One nut clamps a regulator's diaphragm and carries the spring housing. Datum: the top of the 58 mm clamp ring, to be pressed down with 15 kN.

- Below: the body's M60 x 1.5 thread, from 9.2 to 16.5 mm down, then a 57 x 2 O-ring in a 57.8 mm groove down to 19.2. The body widens to 64 mm at 20.9 down.
- Centre: a spring plate with a 47 mm collar must be stopped after rising 0.3 mm to the datum. Its 2 mm breather holes, on a 40 mm circle, must stay open.
- Above: the housing's M48 x 1.5 spigot reaches down to 13.4 mm. Its flange, 63.4 mm across and 3 thick, rests at 23.4. A 45 x 2 O-ring lies in a 45.8 mm groove just below the flange.

Leaked gas may leave only through a 1/8 NPT port in this part. Width limit 80 mm; 3,000 a year.

An inner shoulder does two jobs: it presses the clamp ring and stops the spring plate. Its 43 mm bore catches the 47 mm collar but leaves the breather holes open, since they reach only 42 mm.

Above and below are the two threads, each with a relief at its inner end. About 6 mm of M60 is engaged, and 15 kN gives some 26 MPa of shear over half that cylinder. Outside each thread is a plain bore 0.9 mm larger, with a tapered mouth. It squeezes the 2 mm cords into 1.55 mm, so the chamber is closed except for the port.

The port goes through the thickest wall, from 43 to 72 mm diameter, between shoulder and upper thread, and has a spot face. A 64 mm recess takes the flange flush. Two flats, 68 mm across, hold the nut for tightening.

It sees no process gas in normal use, so it is turned from 303, milled and passivated.

The part in OpenSCAD (millimetres):

```openscad
// Ring nut, upright as fitted. z = 0 is its lower end; the brief's datum, the top of the clamp ring, is at SHOULDER_Z = 20.15.

$fn = 192;

EDGE = 0.4;
RELIEF_W = 2.65;
RELIEF_IN = 0.6;
GLAND_OVER = 0.9;
MOUTH_H = 1;
MOUTH_W = 0.55;
BODY_THREAD = 60;
LAND_Z = 51;
FOIL = 0.15;
CLAMP_H = 7;
PLATE_Z = LAND_Z + FOIL;
RING_Z = 38;
RING_H = 46.5;
RING_D = 72;
RING_AF = 68;
RING_CHAMFER = 2.2;
SKIRT_D = 67.5;
SKIRT_H = 14.3;
RING_BORE = 43;
SHOULDER_Z = PLATE_Z + CLAMP_H - RING_Z;
VENT_D = 10;
VENT_CORE = 8.7;
VENT_TAP = 9;
VENT_Z = 27;
SPOT_D = 14;
SPOT_H = 0.8;
FLANGE_D = 63.4;
FLANGE_H = 3;
FLANGE_GAP = 0.3;
BONNET_THREAD = 48;
SOCKET_H = 11;
eps = 0.01;

seat_z = RING_H - FLANGE_H;
socket = FLANGE_D + 2 * FLANGE_GAP;
floor_z = seat_z - SOCKET_H;
step = (RING_D - SKIRT_D) / 2;

// Evenly spaced flats, each af / 2 from the axis.
module flats(af, z0, z1, start, count = 2) {
    for (i = [0 : count - 1])
        rotate(start + i * 360 / count)
            translate([af / 2, -af, z0 - eps])
                cube([af, 2 * af, z1 - z0 + 2 * eps]);
}

module ring_profile() {
    body_r = BODY_THREAD / 2;
    bonnet_r = BONNET_THREAD / 2;
    // bores for the O-rings
    body_gland_r = (BODY_THREAD + GLAND_OVER) / 2;
    bonnet_gland_r = (BONNET_THREAD + GLAND_OVER) / 2;

    polygon([
        // skirt and rim
        [SKIRT_D / 2 - EDGE, 0],
        [SKIRT_D / 2, EDGE],
        [SKIRT_D / 2, SKIRT_H],
        [RING_D / 2, SKIRT_H + step],
        [RING_D / 2, RING_H - RING_CHAMFER],
        [RING_D / 2 - RING_CHAMFER, RING_H],
        // flange socket
        [socket / 2 + EDGE / 2, RING_H],
        [socket / 2, RING_H - EDGE / 2],
        [socket / 2, seat_z],
        // bonnet gland, thread and relief
        [bonnet_gland_r + MOUTH_W, seat_z],
        [bonnet_gland_r, seat_z - MOUTH_H],
        [bonnet_gland_r, seat_z - MOUTH_H - RELIEF_W],
        [bonnet_r, seat_z - MOUTH_H - RELIEF_W],
        [bonnet_r, floor_z + RELIEF_W],
        [bonnet_r + RELIEF_IN / 2, floor_z + RELIEF_W],
        [bonnet_r + RELIEF_IN / 2, floor_z],
        // bore
        [RING_BORE / 2, floor_z],
        [RING_BORE / 2, SHOULDER_Z],
        // body relief, thread and gland
        [body_r + RELIEF_IN / 2, SHOULDER_Z],
        [body_r + RELIEF_IN / 2, SHOULDER_Z - RELIEF_W],
        [body_r, SHOULDER_Z - RELIEF_W],
        [body_r, MOUTH_H + RELIEF_W],
        [body_gland_r, MOUTH_H + RELIEF_W],
        [body_gland_r, MOUTH_H],
        [body_gland_r + MOUTH_W, 0]
    ]);
}

module vent() {
    translate([RING_D / 2, 0, VENT_Z])
        rotate([0, -90, 0]) {
            translate([0, 0, -eps])
                cylinder(d = SPOT_D, h = SPOT_H + eps);
            cylinder(d = VENT_CORE, h = RING_D / 2);
            cylinder(d = VENT_D, h = VENT_TAP); // tapers 1:16 from 10.24 at the mouth; drawn at its mean
        }
}

difference() {
    rotate_extrude() ring_profile();
    flats(RING_AF, 0, RING_H, 90);
    vent();
}
```
